- Carries a servo motor on a robot's elbow and lets it slide to fit and tension a toothed belt.
- Datum: motor axis with the belt taut; x away from the driven pulley; z out from the housing's face.
- Motor: 60 mm square flange 7.5 mm thick, Ø50 pilot, four M4 × 12 screws from the motor's side on Ø70 at 45°.
- Housing: a window 69 (x) by 64 mm for the motor; two M4 threads at x −38, y ±48. There is no metal for threads on the other side.
- Travel: 4 mm toward the driven pulley, 2 mm away from it.
- Belt: middle at z 13.9; pull up to 240 N.
- A cover leaves 45 mm radius round the axis on the +x side, less two screw bosses of 8.5 mm radius, at x 45.6, y −0.4 and at x 1, y −44.9.
- Dry, closed room. 300 a year.

Only two screws can hold this plate, both on the side of the driven pulley, so it is a 62 mm square with two ears that reach out to them. Steel sheet of 4.76 mm is stiff enough for the overhung motor and gives its M4 screws 4.5 mm of thread without nuts. It is laser-cut, tapped and zinc-plated.

The slots are 10.8 × 4.8 mm. Their middles lie at x −37, 1 mm off the threads, because the motor slides 4 mm one way and 2 mm the other.

Clamped with about 4 kN each, the screws hold 2 × 4,000 × 0.15 = 1,200 N by friction, five times the belt's pull. The ears are 18 mm wide at the screws, which leaves 6.6 mm beside each slot.

The 50.3 mm hole centres the motor on its pilot. The square's rounded corners stay within 42 mm of the axis, so they clear the cover even with the belt tensioned. Both ears taper from a radius of 24 mm round the axis, so that with the motor 2 mm out the ear at −y clears a screw boss of the cover by 2.2 mm. From a radius of 28 mm it would pass the boss by only 0.1 mm, and the screws have 0.4 mm of play to each side in their slots.

The part in CadQuery (millimetres):

```python
"""J4 motor plate."""

import math
import cadquery as cq


def polar(radius, degrees):
    return radius * math.cos(math.radians(degrees)), radius * math.sin(math.radians(degrees))


def wrap(r0, x, y, r1):
    """The outline round a circle at the origin and a circle at (x, y)."""
    way = math.degrees(math.atan2(y, x))
    side = math.degrees(math.acos((r0 - r1) / math.hypot(x, y)))

    def far(angle):
        dx, dy = polar(r1, angle)
        return x + dx, y + dy

    return (
        cq.Workplane("XY")
        .moveTo(*polar(r0, way - side))
        .lineTo(*far(way - side))
        .threePointArc(far(way), far(way + side))
        .lineTo(*polar(r0, way + side))
        .threePointArc(polar(r0, way + 180), polar(r0, way - side))
        .close()
    )


J4_MOTOR = dict(frame=60, pilot=50, circle=70, m=4)
BELT_SLACKEN, BELT_TIGHTEN = 4, 2  # how far a motor slides from where its belt is taut

HEAVY = 4.76
J4_PLATE_SPOTS = [(-38, -48), (-38, 48)]

motor = J4_MOTOR
screw_spots = J4_PLATE_SPOTS

slots = [(x + (BELT_SLACKEN - BELT_TIGHTEN) / 2, y) for x, y in screw_spots]
plate = (
    cq.Workplane("XY")
    .rect(motor["frame"] + 2, motor["frame"] + 2)
    .extrude(HEAVY)
    .edges("|Z")
    .fillet(6)
)
for x, y in slots:
    plate = plate.union(wrap(motor["frame"] / 2 - 6, x, y, 9).extrude(HEAVY))  # tapers enough to clear the cover's screw boss

plate = (
    plate.faces(">Z")
    .workplane(origin=(0, 0, 0))
    .hole(motor["pilot"] + 0.3)
    .pushPoints(slots)
    .slot2D(BELT_SLACKEN + BELT_TIGHTEN + 4.8, 4.8)
    .cutThruAll()
    # motor screws
    .polarArray(motor["circle"] / 2, 45, 360, 4)
    .hole(motor["m"])
)

result = plate
```
